Yearly need: 1,000. The part is the soft face of a vacuum gripper that lifts cartons by their tops, and it must seal on printed board that is never quite flat.

- It sits on an aluminium plate, 420 x 240 mm with 12 mm corner radii.
- The plate has 28 suction openings of about 4 mm, in 7 columns and 4 rows at 50 mm pitch, centred on the plate. Each has a valve that shuts when its opening draws free air.
- Carton tops measure 500 x 300 mm or more. Neighbouring cartons stand close by, so nothing may reach beyond the top.
- Cartons weigh up to 30 kg and are lifted at up to 5 m/s². The vacuum is 40 kPa.
- Some tops have hand holes; the rest of the face must still hold.
- Dry hall with paper dust.

Lifting 30 kg at 5 m/s² takes 30 x (9.81 + 5) = 444 N. Each opening gets its own round cell, 32 mm across. Together the 28 cells cover 28 x 804 = 22,500 mm², which at 40 kPa hold 900 N. Even with half of them shut over a hand hole, 450 N remain. That is enough only if the shut cells lie evenly about the middle. With the two rows along one side shut, the pull lies 50 mm off centre and bears 450 N x 0.07 m = 31.5 N m about the far edge, against the carton's 444 N x 0.12 m = 53 N m, and the carton peels off. A usual hand hole of about 100 x 30 mm shuts six cells at most. Even where it lies along the side, the other 22 bear 708 N x 0.106 m = 75 N m, and the carton stays on.

The webs between cells are 18 mm wide, so a crease in the board has to cross a broad band of foam before two cells join. The rim is wider still, 44 mm at the ends and 29 mm along the sides. The outline matches the plate behind and stays inside the smallest carton top.

Closed-cell foam is needed, because air would pass through an open-cell one. A thickness of 20 mm lets it follow bulges and flaps. It is glued on, with no screw heads to mark the board.

A laser cuts it without a tool and without squeezing it, so the cells' walls stay straight through the thickness.

CAD program (CadQuery, mm):

```python
"""Foam pad."""

import cadquery as cq

PLATE = 253
FOAM = 273
OUTLINE = (420, 240, 12)
SUCTION_HOLES = [(50 * i, 50 * j - 75) for i in range(-3, 4) for j in range(4)]

length, width, corner_radius = OUTLINE
thickness = FOAM - PLATE

result = (
    cq.Workplane("XY")
    .rect(length, width)
    .extrude(thickness)
    .edges("|Z")
    .fillet(corner_radius)
    .cut(cq.Workplane("XY").pushPoints(SUCTION_HOLES).circle(16).extrude(thickness))
)
```
